- Stops a toothed belt from running off the outer end of a small servo pulley in a robot's forearm.
- The pulley is aluminium. Its end has a spigot 11.55 mm in diameter and 1.5 mm long, with an 8 mm bore inside; datum: the shoulder behind the spigot. The servo's 8 mm shaft runs in that bore and ends 1 mm past the shoulder.
- The teeth are 18.3 mm across the tips, and the belt's back stands 1.3 mm above them.
- A cover lies 4 mm from the shoulder.
- Up to 5,700 rpm, reversing; the belt touches only lightly from the side.
- Dry, closed room. Fitted once, on the bench, with a small press.
- Two in each robot, so 800 a year.

With so light a load, the ring only has to stand higher than the belt and stay on. The belt's back runs at 18.3 + 2 x 1.3 = 20.9 mm across, so I make the ring 23 mm, which gives a lip of 1 mm all round.

It is turned from 6061 bar and parted off in one clamping, then anodised. Being the same metal as the pulley, it keeps its grip when both warm up.

The bore is 11.5 mm, which gives 0.05 mm of interference on the spigot. That needs no screw or glue, and a screw would hardly fit in the spigot's wall of 1.8 mm. But so thin a wall gives: the ring presses on it with about 66 MPa and closes the 8 mm bore there by up to 0.03 mm, while an H7 bore on an h6 shaft has 0.024 mm of play at most. A pulley that is reamed first can jam on the end of the servo's shaft. So the ring is pressed on before the pulley goes onto the shaft, and I ask the pulley's designer to leave its bore at 7.8 mm until then and to have it reamed to 8 H7 with the ring in place. At 1.5 mm thick the ring ends flush with the spigot and leaves 2.5 mm to the cover. The edges have chamfers of only 0.1 mm, because more would eat into a press length of 1.5 mm.

The model, in CadQuery:

```python
"""Pulley ring."""

import math
import cadquery as cq

BELT_PITCH = 3
PULLEY_FLANGE = 1.5

count = 20
hub = (20, 7.5)
outside = round(count * BELT_PITCH / math.pi - 0.76, 2)
flange = max(math.ceil(outside + 4), hub[0] + 2)

RING_BORE = 11.5  # pressed onto the spigot before the pulley's bore is reamed, as it closes that bore
chamfer = 0.1

result = (
    cq.Workplane("XY")
    .circle(flange / 2)
    .circle(RING_BORE / 2)
    .extrude(PULLEY_FLANGE)
    .faces("|Z")
    .edges()
    .chamfer(chamfer)
)
```
